- Closes the top of a turret's bearing seat and holds the fixed sleeve that hides the turning spindle.
- Heights are from the seat's top face, Ø110, with four M4 threads on Ø102.5. The seat's bore is Ø95, and is free for 5.5 mm down to the bearing's outer ring.
- Rollers and inner ring turn in there, within Ø89; the inner ring, Ø77, ends level with the face.
- Spindle: Ø74, turns.
- Sleeve: tube Ø80 × 2.5, which stands 10 mm above the face and is bonded in. Its end is square, with a lead-in that opens the bore to Ø77.1 and leaves a face 1.4 mm wide.
- The housing's sheet has a Ø90 hole; its upper side is 14 mm above the face. The part must pass through it, and be seen.
- Load: only hands that knock the sleeve.
- Indoors, wiped. Quantity: 20 a year.

Every interface is round and on one axis, so the collar is turned from 6061 hollow bar, drilled for its four screws and powder coated. The spigot, the flange's underside and the sleeve's socket are masked first: a coat of only 0.06 mm would make the spigot Ø95.02, too big for the seat's bore, and would fill over half of the glue gap.

A spigot, Ø94.9 and 2.5 mm deep, centres it in the seat's bore and stays 3 mm off the bearing's outer ring. Inside the spigot the bore is Ø90, clear of the rollers. Above that it narrows to Ø76, which leaves 1 mm round the spindle and makes a shoulder at 10 mm for the sleeve to stand on.

The sleeve's socket is Ø80.2, a 0.1 mm glue gap, and 12 mm deep. Its rim is 2.9 mm thick. The barrel of Ø86 passes the housing's hole with 2 mm all round and ends 8 mm above the sheet. The 4 mm flange, with the screws, stays hidden below it.

The model, in FreeCAD:

```python
"""Turret collar."""

import math
import FreeCAD as App
import Part
from FreeCAD import Vector

TAPER_OD = 95
UPPER_CONE_Z = 486
SEAT_D = 110
SPINDLE_D = 74
COLLAR_D, COLLAR_H, COLLAR_FLANGE, COLLAR_PCD = 86, 22, 4, 102.5
SLEEVE_D = 80
SLEEVE_Z = 496
CLEAR = {3: 3.4, 4: 4.5, 5: 5.5, 6: 6.6, 8: 9, 10: 11}


def circle(pcd, count, start=0):
    angles = [math.radians(start + 360 * k / count) for k in range(count)]
    return [(pcd / 2 * math.cos(a), pcd / 2 * math.sin(a)) for a in angles]


def outline(profile):
    """Points round a turned section that is given as (diameter, z) or (diameter, z, chamfer)."""
    corners, points = [Vector(p[0] / 2, 0, p[1]) for p in profile], []
    for k, (p, corner) in enumerate(zip(profile, corners)):
        beside = (corners[k - 1], corners[(k + 1) % len(corners)])
        points += [corner + (q - corner).normalize() * p[2] for q in beside] if len(p) > 2 else [corner]
    return points


def half_section(profile):
    points = outline(profile)
    return Part.Face(Part.makePolygon(points + [points[0]]))


COLLAR_PROFILE = [(90, -2.5), (TAPER_OD - 0.1, -2.5, 0.5), (TAPER_OD - 0.1, 0), (SEAT_D, 0), (SEAT_D, COLLAR_FLANGE, 0.5), (COLLAR_D, COLLAR_FLANGE), (COLLAR_D, COLLAR_H, 1.5),
                  (SLEEVE_D + 0.2, COLLAR_H, 0.4), (SLEEVE_D + 0.2, SLEEVE_Z - UPPER_CONE_Z), (SPINDLE_D + 2, SLEEVE_Z - UPPER_CONE_Z), (SPINDLE_D + 2, 1), (90, 1)]
COLLAR_HOLES = [Part.makeCylinder(CLEAR[4] / 2, COLLAR_FLANGE, Vector(x, y, 0)) for x, y in circle(COLLAR_PCD, 4, 45)]

piece = half_section(COLLAR_PROFILE).revolve(Vector(0, 0, 0), Vector(0, 0, 1), 360)

result = piece.cut(COLLAR_HOLES)
Part.show(result)
```
